Four vacuum line ends in our drying oven need a KF25 flange to ISO 2861: both ends of the riser pipe and the pump port of each chamber. One part should serve all; that makes 1200 a year.

On its face it meets a centring ring with an O-ring: outside diameter 40, recess 26.2, and a back sloped at 15° for the clamp, whose halves reach 6 mm behind the face. On the other side it is butt-welded to stainless tube, 28 outside and 24 bore.

On the riser, a side branch 28 mm across is centred 50 mm behind the flange's face and has its own weld. On the chamber, insulation begins 17 mm behind the face, but welding is done before that goes on.

It carries vacuum down to 133 Pa and water vapour, and is leak-tested with helium.

The standard settles the face. What is left is how far the tube end reaches, and how to keep weld heat away from the seal.

The flange and a short tube are one piece of 304, 20 mm long. The weld then lies 14 mm behind the clamp and 16 mm before the branch's edge, so a torch can get round it and the face stays flat. A flange welded right at its back would put the seam under the clamp.

The tube end is 28 outside and 24 bore, like the pipe it meets. The butt weld runs right through and leaves no step or crevice to hold water.

It's turned from hollow bar, which saves most of the drilling. The sealing face and the 2.5 mm deep recess are cut in one chucking, so the O-ring sits square to its centring ring. The rim is 3 mm thick before the slope begins.

The part in CadQuery (millimetres):

```python
"""Riser flange."""

import math
import cadquery as cq

KF_OD = 40
KF_RIM = 3
KF_RECESS = 26.2
KF_RECESS_DEEP = 2.5
KF_TUBE = 28
KF_BORE = 24
KF_SLOPE = math.tan(math.radians(15))
KF_BACK = KF_RIM + KF_SLOPE * (KF_OD - KF_TUBE) / 2  # where the back of a flange meets its tube
KF_PROFILE = [(KF_RECESS, KF_RECESS_DEEP), (KF_RECESS, 0), (KF_OD, 0), (KF_OD, KF_RIM), (KF_TUBE, KF_BACK)]
KF_STUB = 20


def turned(profile):
    """Revolves a closed profile of (diameter, z) about Z."""
    return (
        cq.Workplane("XZ")
        .polyline([(d / 2, z) for d, z in profile])
        .close()
        .revolve(360, (0, 0), (0, 1))
    )


length = KF_STUB

result = turned([(KF_BORE, KF_RECESS_DEEP), *KF_PROFILE, (KF_TUBE, length), (KF_BORE, length)])
```
